A low metal-look frame carries a sideboard, and this rail is its front; a second one, turned round, is its rear. 400 a year.

Positions in mm: x from the rail's middle, y inward from its outer face.
- The frame measures 885 x 501 outside. A short rail of the same section meets each end at a right angle.
- The case's bottom board lies on top. At the front its edge is at y 26. Screws of 3.9 mm go up into it at x -320, 0 and 320, y 39, driven from below.
- Levelling glides with 20 mm pads sit under the rail at x ±412, y 10. Each M8 stud turns in a rivet nut with a 10.9 mm body, for sheet up to 3 mm, and reaches 20 above the rail's underside.
- The loaded cabinet weighs 213 kg. With drawers open and a child hanging on one, nearly that much may rest on one rail.
- Floors are wet-mopped, and the frame must look like brass.

Mop water rules out board and plain steel, so I use stainless 304 tube, 50 x 25 x 2 mm, with a brass-coloured finish put on after welding. The 25 mm height leaves 3 mm above the glide's stud.

If all 2090 N came on one rail, spread between glides 824 mm apart, the moment would be 215 Nm. At the middle, where the screw and access holes weaken the tube, that gives about 120 MPa, well under the steel's yield of some 205.

The ends are sawn to 45°, so the corners close without open tube ends. Each screw has a 4.5 mm hole in the upper wall and a 14 mm hole below it for the driver. They lie 14 mm inward of the tube's middle, because on the middle the front screws would miss the board. The 14 mm holes also vent the tube during welding and drain it later. The 4.5 mm holes are drilled after welding, so that distortion doesn't shift them. Two 11 mm holes take the rivet nuts.

The part in CadQuery (millimetres):

```python
"""Base long rail. The origin is the tube's centre, so the outer face, the brief's y 0, lies at y -25."""

import cadquery as cq

CASE_W = 885
GLIDE_D = 20
GLIDE_X = 412
NUT_HOLE = 11
BASE_H = 25
TUBE_W, TUBE_WALL, TUBE_R = 50, 2, 2.5
GLIDE_OFF = (TUBE_W - GLIDE_D) / 2  # from the tube's middle, so that the glide bears under the outer wall
CLEAR_D = 4.5
SCREW_X = (-320, 0, 320)  # along the rail
BASE_SCREW_OFF, ACCESS_D = 14, 14  # from the tube's middle; the driver's hole in its lower wall


def base_rail(length):
    """Tube along x, mitred at both ends, its long face toward -y."""
    bore = (
        cq.Workplane("XY")
        .box(length, TUBE_W - 2 * TUBE_WALL, BASE_H - 2 * TUBE_WALL)
        .edges("|X")
        .fillet(TUBE_R - TUBE_WALL)
    )
    mitred = (
        cq.Workplane("XY")
        .polyline([
            (-(length + TUBE_W) / 2, -TUBE_W),
            ((length + TUBE_W) / 2, -TUBE_W),
            ((length - 3 * TUBE_W) / 2, TUBE_W),
            (-(length - 3 * TUBE_W) / 2, TUBE_W),
        ])
        .close()
        .extrude(BASE_H, both=True)
    )
    return (
        cq.Workplane("XY")
        .box(length, TUBE_W, BASE_H)
        .edges("|X")
        .fillet(TUBE_R)
        .cut(bore)
        .intersect(mitred)
    )


screw_holes = (
    cq.Workplane("XY", origin=(0, 0, BASE_H / 2))
    .pushPoints([(x, BASE_SCREW_OFF) for x in SCREW_X])
    .circle(CLEAR_D / 2)
    .extrude(-TUBE_WALL)
)
access_holes = (
    cq.Workplane("XY")
    .pushPoints([(x, BASE_SCREW_OFF) for x in SCREW_X])
    .circle(ACCESS_D / 2)
    .extrude(-BASE_H)
)
nut_holes = (
    cq.Workplane("XY")
    .pushPoints([(-GLIDE_X, -GLIDE_OFF), (GLIDE_X, -GLIDE_OFF)])
    .circle(NUT_HOLE / 2)
    .extrude(-BASE_H)
)

result = base_rail(CASE_W).cut(screw_holes).cut(access_holes).cut(nut_holes)
```
